A toy drone's motor, a can 7 mm across, hangs 8 mm out of the underside of its pod. We need the piece that shuts it in from below, lets it cool and is what the drone lands on: 6 N upward in a hard landing, on floors, carpet and grass. The pod's underside is flat, with the rotor's axis as datum and the motor's axis at x 7.05; its outline is two circles of about 7 mm radius on the first axis and 5.4 mm on the second, and there are 1.1 mm pilot holes at x 3.6, y ±5.6, in 3.2 mm bosses that reach out past that outline and end flush with the underside. Two leads of 0.8 mm leave the lower end of the can and must climb on the side away from the rotor's axis. Quantity: 400,000 a year, four to a drone.

One ABS moulding does all three jobs: a 1 mm plate that screws to the pod, and a cup under it that holds the can and touches the ground.

The cup's floor is 8.9 mm below the pod, which leaves 0.9 mm under the can for the leads. Three ledges fill that gap elsewhere and stop the can from sliding down. The ground is 10 mm below the pod, and the cup's lower edge is rounded to 2.2 mm so that it slides over carpet.

Four slots, 1.5 mm wide, let air reach the can. A fifth, 1.9 mm wide, is open to the top, so the leads can be laid in. About 20 mm² of wall remains between them: 6 N / 20 mm² = 0.3 MPa. The load goes up through the plate into the pod, and the two screws only carry the motor.

The slots widen downward, so ribs in the injection mould form them without slides.

The model, in build123d:

```python
"""Pod foot. The rotor's axis is x 0, y 0; z 0 is the ground, and the pod's underside is at z 10."""

from math import radians, tan
from build123d import *

PLATE = 1
DRAFT = 0.7  # of ribs, bosses and pins
DOWN = (Align.CENTER, Align.CENTER, Align.MAX)
CLEAR_D = 1.6
EYE_OUT = 3.6
POD_R, LOBE_R = 7.2, 5.6
POD_LOW = 10
POD_SCREWS = [(3.6, 5.6), (3.6, -5.6)]
FOOT_PLATE = POD_LOW - PLATE
CUP_R, CUP_FLOOR = 5, 1.1
CUP_SLOT, CUP_SLOT_TOP, LEAD_SLOT = 1.5, 7.6, 1.9
MODULE, PINION_TEETH, GEAR_TEETH = 0.3, 11, 36
CENTRES = MODULE * (PINION_TEETH + GEAR_TEETH) / 2
MOTOR_LOW = 2


def post(d, low, top, draft=DRAFT, at=(0, 0)):
    """A round boss or pin, d across at top; it widens toward low, which may be the higher end."""
    height = abs(top - low)
    plane = Plane((*at, low), z_dir=(0, 0, 1 if top > low else -1))
    if not draft:
        return Solid.make_cylinder(d / 2, height, plane)
    return Solid.make_cone(d / 2 + height * tan(radians(draft)), d / 2, height, plane)


def rounded(solid, radius, end):
    """The solid with its lowest (0) or highest (-1) edges rounded."""
    return solid.fillet(radius, solid.edges().group_by(Axis.Z)[end])


def pod_outline(wide, narrow):
    """Two circles of those diameters, on the rotor's axis and on the motor's."""
    with BuildSketch() as outline:
        Circle(wide / 2)
        with Locations((CENTRES, 0)):
            Circle(narrow / 2)
    return outline.sketch


def cup_slots():
    """Four cooling slots, and a fifth, open to the top, for the leads."""
    with BuildPart() as slots:
        for angle, width, top in [*[(angle, CUP_SLOT, CUP_SLOT_TOP) for angle in range(45, 360, 90)], (0, LEAD_SLOT, POD_LOW + 1)]:
            with BuildSketch(Plane((CENTRES, 0, -1)).rotated((0, 0, angle))):
                with Locations((CUP_R, 0)):
                    Rectangle(3.4, width)
            extrude(amount=top + 1, taper=0.6)
    return slots.part


motor = (CENTRES, 0)
with BuildPart() as foot:
    with BuildSketch(Plane.XY.offset(FOOT_PLATE)):
        add(pod_outline(2 * POD_R - 0.4, 2 * LOBE_R - 0.4))
        with Locations(*POD_SCREWS):
            Circle(EYE_OUT / 2)
            Circle(CLEAR_D / 2, mode=Mode.SUBTRACT)
    extrude(amount=PLATE)
    add(rounded(post(2 * CUP_R - 0.4, FOOT_PLATE, 0, 1.3, motor), 2.2, 0))
    add(rounded(post(2 * (CUP_R - PLATE) - 0.4, POD_LOW, CUP_FLOOR, 1.3, motor), 1, 0), mode=Mode.SUBTRACT)
    # ledges under the motor
    with Locations((*motor, MOTOR_LOW)), PolarLocations(3.1, 3, 90, 270):
        Box(1.6, 1.1, MOTOR_LOW - CUP_FLOOR + 0.1, align=DOWN)
    add(cup_slots(), mode=Mode.SUBTRACT)

result = foot.part
```
